Datum: floor under a drone's centre; x right as seen from in front (so are all sides named here), nose toward -y, z up; mm.
- The piece fills the body's side behind the front right arm's fairing and carries a push button.
- Button centre (295, -374, 404), facing outward and 40° forward of the cross axis. It has a 19 mm threaded body and a 22 mm hexagon nut, tightened from behind with a 22 mm socket, under 30 mm outside.
- Body surface: half width 322 at z 410, 337 at z 452; curved both ways. The hull and window beneath have their outer faces 2.1 inside it. They leave an opening behind the button: forward of y -340 the hull stops at z 385, and the window's lower edge runs above the button.
- The arm's axis is at z 355. The fairing's edge runs about 70 behind that axis, up to 55 above it, then curves forward over the arm.
- A removable cover begins at z 468.
- Gloved thumbs, rain, sun. One for each of 100 aircraft a year.

The piece has to follow a surface curved both ways, meet a fairing along a shaped edge, and hold a button at an angle of its own. A mould for that needs an awkward parting, and 100 a year won't pay for it. I print it in PA12 powder, then sand and paint it.

The plate reaches from 2 mm under the body's surface to 2.6 mm above it. That leaves 0.1 mm for glue over hull and window, and 4.6 mm of thickness. A gap of 2 mm follows the fairing's edge. The top stops at z 465, clear of the cover.

A 34 mm boss gives the button a flat seat in the direction it faces. Its hole is 19.2 mm. From behind, a 30 mm recess leaves a 3 mm panel for the nut to clamp, and lets the socket reach it.

The model, in CadQuery:

```python
"""Right cheek."""

import math
import cadquery as cq

DIAGONAL = 2400
ROTOR_XY = DIAGONAL / 2 / math.sqrt(2)
ARM_Z = 355
ARM_SWEEP = 30  # from the cross axis
POD_ROWS = [(238, 205, 545, 4), (239, 238, 580, 4), (266, 258, 610, 3.8), (335, 288, 634, 3.1), (410, 322, 645, 2.52), (452, 339, 650, 2.4), (482, 339, 650, 2.4),
            (560, 335, 606, 2.35), (612, 308, 524, 2.3), (654, 250, 420, 2.3), (682, 177, 322, 2.4), (706, 146, 250, 2.5), (723, 85, 140, 2.3), (727, 20, 35, 2)]
SKIN = 2
BOND = 0.1
SEAM = 2
NOSE_T = 2.5
FAIRING = [(-88, 78, 6), (-150, 62, 30), (-205, 35, 20), (-190, -56, 20), (-30, -89, 80), (66, -78, 40), (70, 55, 40), (14, 96, 45)]  # across the arm, up from it
CHEEK = [(40, 10, 0), (188, 10, 15), (198, 45, 30), (188, 110, 8), (112, 110, 30), (66, 101, 15), (40, 75, 0)]
BUTTON_AT, BUTTON_YAW, BUTTON_PANEL = (295, -374, 404), 40, 3


def outward(angle):
    """The level direction at this angle from the cross axis, to the front right."""
    return cq.Vector(math.cos(math.radians(angle)), -math.sin(math.radians(angle)), 0)


def outline(workplane, corners):
    """A closed wire on the workplane from corners (x, y, radius)."""
    points, ends = [cq.Vector(x, y, 0) for x, y, _ in corners], []
    for before, corner, after, (_, _, radius) in zip([points[-1], *points], points, [*points[1:], points[0]], corners):
        back, on = (before - corner).normalized(), (after - corner).normalized()
        setback = radius / math.tan(back.getAngle(on) / 2)
        ends.append((corner + back * setback, corner + on * setback, radius))
    sketch = workplane.moveTo(ends[0][1].x, ends[0][1].y)
    for start, end, radius in [*ends[1:], ends[0]]:
        sketch = sketch.lineTo(start.x, start.y)
        if radius:
            sketch = sketch.tangentArcPoint((end.x, end.y), relative=False)
    return sketch.close()


def pod_ring(z, half_x, half_y, fullness, count=32):
    """Points round one level of the pod, from the tail."""
    ways = [(-math.sin(2 * math.pi * k / count), math.cos(2 * math.pi * k / count)) for k in range(count)]
    reach = [(abs(a) ** fullness + abs(b) ** fullness) ** (-1 / fullness) for a, b in ways]
    return [cq.Vector(half_x * r * a, half_y * r * b, z) for (a, b), r in zip(ways, reach)]


def pod(inset):
    """The pod as one smooth solid, its surface set in by the same amount everywhere."""
    rows = POD_ROWS
    for _ in range(2):  # round the corners between the rows
        cut = [tuple(u + (v - u) * t for u, v in zip(a, b)) for a, b in zip(rows, rows[1:]) for t in (0.25, 0.75)]
        rows = [rows[0], *cut[1:-1], rows[-1]]
    rings, levels = [pod_ring(*row) for row in rows], []
    for i, ring in enumerate(rings):
        points = []
        for k, point in enumerate(ring):
            out = cq.Vector(0, 0, 1 if i else -1)
            if 0 < i < len(rings) - 1:
                up = (rings[i + 1][k] - point).normalized() + (point - rings[i - 1][k]).normalized()
                out = (ring[(k + 1) % len(ring)] - ring[k - 1]).cross(up).normalized()
            points.append(point - out * inset)
        edge = cq.Edge.makeSpline(points, periodic=True, parameters=list(range(len(ring) + 1)))
        levels.append(cq.Wire.assembleEdges([edge]))
    return cq.Workplane(obj=cq.Solid.makeLoft(levels))


# The plane across the front right arm at its rotor axis: x to the arm's left, y up, z outward
ACROSS = cq.Plane(
    origin=(ROTOR_XY, -ROTOR_XY, ARM_Z),
    xDir=outward(ARM_SWEEP - 90),
    normal=outward(ARM_SWEEP),
)
BUTTON = cq.Plane(origin=BUTTON_AT, xDir=(0, 0, -1), normal=outward(BUTTON_YAW))


def round_arm():
    return cq.Workplane(ACROSS).workplane(offset=-790)


def make_right_cheek():
    """The raised plate behind a front fairing, with the seat of a push button."""
    fairing = outline(round_arm(), FAIRING).offset2D(SEAM).extrude(150)
    seat = cq.Workplane(BUTTON).circle(17).extrude(-25)
    hole = cq.Workplane(BUTTON).circle(9.6).extrude(-30)
    room = cq.Workplane(BUTTON).workplane(offset=-BUTTON_PANEL).circle(15).extrude(-30)  # room for a socket on the nut
    return (
        outline(round_arm(), CHEEK)
        .extrude(150)
        .intersect(pod(-BOND - NOSE_T))
        .cut(fairing)
        .union(seat)
        .cut(hole)
        .cut(room)
        .cut(pod(SKIN))
    )


result = make_right_cheek()
```
